Eight identical plain bearings carry the rollers and pulleys of each pool robot, or 240,000 a year. They run flooded, with sand about and no grease.

The journal is acetal or stainless steel, 14 mm across at its shoulder and tapering 0.6° a side away from it. It turns at up to 77 rpm both ways. A jammed roller loads the bearing with 380 N; normal running is about 160 N.

The seat is a bore 19 mm across at its mouth, narrowing 0.6° a side inward. Six seats are in the side panels, 12.5 mm deep and closed behind. Two are in the chassis walls and run right through, about 8.5 mm long, with free room behind for a bearing's end. From its mouth a notch 3.3 mm wide runs 4.3 mm deep into the bore's wall, out to 14 mm from the axis. The journal's shoulder faces the seat's mouth and comes as near as 1.8 mm to it. It must rub on the bearing and never on the seat. The bearing must not turn in its seat, and it is pushed in by hand.

Sand and water rule out rolling bearings here, and the speed is low: 14 mm at 77 rpm is 0.06 m/s. On about 10 mm of bearing length, 160 N gives 160 / (14 x 10) = 1.1 MPa, and a jam 2.7 MPa. Moulded HDPE takes that with water as its only lubricant.

The bore is 14.4 mm at the mouth. It tapers with the journal, so the 0.4 mm clearance holds along its length. In the chassis walls it lets grit wash through. The panels' seats are closed behind, so there grit can leave only by the mouth, and those six bearings may wear sooner. A small chamfer leads the journal in.

Outside it is 19.08 mm at the flange, a light press in the 19 mm seat. Friction alone should not be trusted against reversing torque, so a lug 3 mm wide and 4 mm long sits in the notch.

The 24 mm flange is 1.5 mm thick. It takes the shoulder's rubbing and leaves 0.3 mm of end play at the tightest place.

The model, in FreeCAD:

```python
"""Bushing."""

import math
import FreeCAD as App
import Part
from FreeCAD import Vector

DRAFT = 1.0
FINE_DRAFT = 0.6
JOURNAL_D = 14
BUSH_D = 19
BUSH_L = 11.5
BUSH_FLANGE = 1.5
BUSH_PLAY = 0.4


def tan(degrees):
    return math.tan(math.radians(degrees))


def post(d, z0, z1, draft=FINE_DRAFT):
    """Round bosses or cored holes: d across at z0, narrowing by the draft toward z1."""
    height = abs(z1 - z0)
    tip = d / 2 - height * tan(draft)
    return Part.makeCone(d / 2, tip, height, Vector(0, 0, z0), Vector(0, 0, math.copysign(1, z1 - z0)))


def oblong(x, y, z, spot=(0, 0)):
    cx, cy = spot
    corners = [(-x / 2, -y / 2), (x / 2, -y / 2), (x / 2, y / 2), (-x / 2, y / 2)]
    points = [Vector(cx + px, cy + py, z) for px, py in corners]
    return Part.makePolygon(points + points[:1])


def pad(x, y, z0, z1, spot=(0, 0), draft=DRAFT):
    """Extrudes an oblong from z0 to z1; it narrows by the draft on the way."""
    inset = 2 * abs(z1 - z0) * tan(draft)
    return Part.makeLoft([oblong(x, y, z0, spot), oblong(x - inset, y - inset, z1, spot)], True, True)


LUG = (BUSH_D / 2 + 0.5, 3, 4)  # radius at its middle, width, length


def make_bushing():
    flange = post(BUSH_D + 5, 0, -BUSH_FLANGE)
    sleeve = post(BUSH_D + 0.08, 0, BUSH_L)
    lug = pad(3.4, LUG[1], 0, LUG[2], spot=(LUG[0], 0))
    bush = flange.fuse(sleeve).fuse(lug).removeSplitter()

    bore = post(JOURNAL_D + BUSH_PLAY, -BUSH_FLANGE, BUSH_L)
    lead_in = Part.makeCone(JOURNAL_D / 2 + 0.7, 0, JOURNAL_D / 2 - 0.8 + BUSH_FLANGE, Vector(0, 0, -BUSH_FLANGE))
    return bush.cut(bore).cut(lead_in).removeSplitter()


result = make_bushing()
Part.show(result)
```
